This plate is the body of the load trolley. It stands upright in a rail's 18 mm slot and joins the wheels inside to the load below. Heights are from the rail's underside.

- Rail: the wheels run on a flange 7 mm thick; the channel's roof is at 56.5.
- Wheels: four, 48 mm across, on two 12 mm axles pressed into the plate. The inner faces of each pair are 13 mm apart.
- Below: a cheek on each face, held by M8 screws 50 mm either side of the middle, at −47. Between the cheeks a hanger, 10 mm thick and 26 mm wide with a round top, hangs on a pin at −51. It must swing 15 degrees along the rail.
- Ends: a 30 mm rubber buffer at one, and the 10 mm thick body of a smaller trolley at the other, both centred at about +27, must meet the plate and not the wheels.

The load is 700 N downward. Sixty a year, for a damp store.

Ten millimetres of 304 stainless steel leaves 4 mm on each side in the slot and 1.5 mm to each wheel, and gives the axles a good length to be pressed into.

The axle holes sit at 7 + 24 = 31 mm. I put them 100 mm apart, straight above the cheek screws, so each side of the plate carries its 350 N in plain tension. The plate is 156 mm long, which puts its ends 4 mm beyond the wheels, so they take the knocks. Its top at 55 mm clears the roof by 1.5.

A notch 36 mm wide, open at the bottom and reaching up to −28, frees the hanger: 5 mm each side at the pin and 10 mm above its round top, enough for the 15 degrees. Between the cheeks the notch can't help: the plate holds them 10 mm apart and the hanger is 10 mm thick too, so one from a slightly thicker sheet is pinched. I therefore ask the hanger's designer to have it milled to 9.5 mm, for 0.5 mm of play, from its top down to 35 mm below the pin: the cheeks end 25 mm below it, and a swing of 15 degrees lifts one edge of the hanger by nearly 5 mm. The plate needs no change for this. The lock nut on the pin is run up only until it touches the cheek; drawn tight, it would bend the cheeks in and take the play away again.

The outline is cut by laser with 5 mm corners. The axle holes are then reamed to 12 mm in a jig, since a laser-cut hole is too rough for a press fit.

CAD program (FreeCAD, mm):

```python
"""Trolley plate, drawn lying flat: y is the height from the rail's underside, z the thickness."""

import FreeCAD as App
import Part
from FreeCAD import Vector

RAIL_FLANGE = 7
TROLLEY_L, TROLLEY_T, TROLLEY_TOP, TROLLEY_DROP, WHEELBASE = 156, 10, 55, 70, 100
CHEEK_M = 8
CHEEK_BOLT_DROP = 47
CHEEK_PITCH = 100
NOTCH_W = 36
NOTCH_DROP = 28
WHEEL_D = 48
AXLE_D = 12
AXLE_H = RAIL_FLANGE + WHEEL_D / 2
CLEAR = {4: 4.5, 5: 5.5, 6: 6.6, 8: 9, 10: 11, 12: 13.5, 16: 17.5}
UP, DOWN = Vector(0, 0, 1), Vector(0, 0, -1)


def drilled(at, along, d, depth):
    """A hole through a wall of that depth."""
    return Part.makeCylinder(d / 2, depth, Vector(*at), along)


def outline(*corners):
    """A flat shape through its corners."""
    points = [Vector(x, y, 0) for x, y in corners]
    return Part.Face(Part.makePolygon(points + points[:1]))


def mirrored(half):
    """The corners of a symmetric outline from those of its right half."""
    return half + [(-x, y) for x, y in half[::-1]]


TROLLEY_HOLES = [
    *[drilled((side * WHEELBASE / 2, AXLE_H, TROLLEY_T), DOWN, AXLE_D, TROLLEY_T) for side in (-1, 1)],
    *[drilled((side * CHEEK_PITCH / 2, -CHEEK_BOLT_DROP, TROLLEY_T), DOWN, CLEAR[CHEEK_M], TROLLEY_T) for side in (-1, 1)],
]

flat = outline(*mirrored([(NOTCH_W / 2, -NOTCH_DROP), (NOTCH_W / 2, -TROLLEY_DROP), (TROLLEY_L / 2, -TROLLEY_DROP), (TROLLEY_L / 2, TROLLEY_TOP)]))
plate = flat.extrude(UP * TROLLEY_T)
upright = [e for e in plate.Edges if abs(e.Vertexes[0].Z - e.Vertexes[-1].Z) > TROLLEY_T / 2]
plate = plate.makeFillet(5, upright)
plate = plate.cut(TROLLEY_HOLES)

result = plate
Part.show(result)
```
